Two amplifier chips in a table speaker need cooling without a fan. The circuit board stands upright, 120 mm wide and 110 high. Positions are from its centre, seen from the chip side, and depths from its rear face.

- The chips are at (±27, 14) and give off 5.5 W each. Their heat comes through to the board's rear face.
- A 0.5 mm insulating pad lies between the board and the sink.
- M3 x 8 screws come through the 1.6 mm board at (±42.5, 8), (0, 19) and (0, -6).
- The board's own mounting screws are at (±55, ±50).
- The speaker's rear surface is 22.4 mm behind the board, and the sink may not stand out of it. The back can be opened round the sink.
- In a 30 °C room the sink should stay below 75 °C.

We need 2,000 a year.

The sink may rise 45 K with 11 W in still air, so it needs surface and free upward flow. I saw it from finned 6063 aluminium profile, then tap and anodise it. The fins run upright, so warm air rises between them.

It is 95 mm wide and 75 high, which covers both chips and clears the board's corner screws. It is 21 mm deep; with the pad it ends 0.9 mm inside the speaker's rear surface.

Twelve fins, 1.5 mm thick and 16 mm tall, stand on a 5 mm base with 7 mm gaps. That gives about 0.036 m². At 8 W/m²K the rise is 11/(0.036 x 8) = 38 K, so about 68 °C, to be confirmed by test.

The 8.5 mm fin pitch brings all four screw holes out between fins. They are tapped right through the base, and the screws fill its full 5 mm of thread.

CAD program (CadQuery, mm):

```python
"""Heat sink. A length of finned profile; the flat face is at z = 0, and the origin is the amplifier board's."""

import cadquery as cq

FINS = 12
FIN_PITCH = 8.5
FIN_T = 1.5
FIN_H = 21
COOLER_BASE = 5
COOLER_L = 75
COOLER_SHIFT = 6.5
COOLER_W = (FINS - 1) * FIN_PITCH + FIN_T
COOLER_HOLES = [(-5 * FIN_PITCH, 8), (5 * FIN_PITCH, 8), (0, 19), (0, -6)]  # round the two chips

result = (
    cq.Workplane("XY")
    .center(0, COOLER_SHIFT)
    .rect(COOLER_W, COOLER_L)
    .extrude(-COOLER_BASE)
    .rarray(FIN_PITCH, 1, FINS, 1)
    .rect(FIN_T, COOLER_L)
    .extrude(-FIN_H)
    .center(0, -COOLER_SHIFT)
    .pushPoints(COOLER_HOLES)  # M3
    .hole(3)
)
```
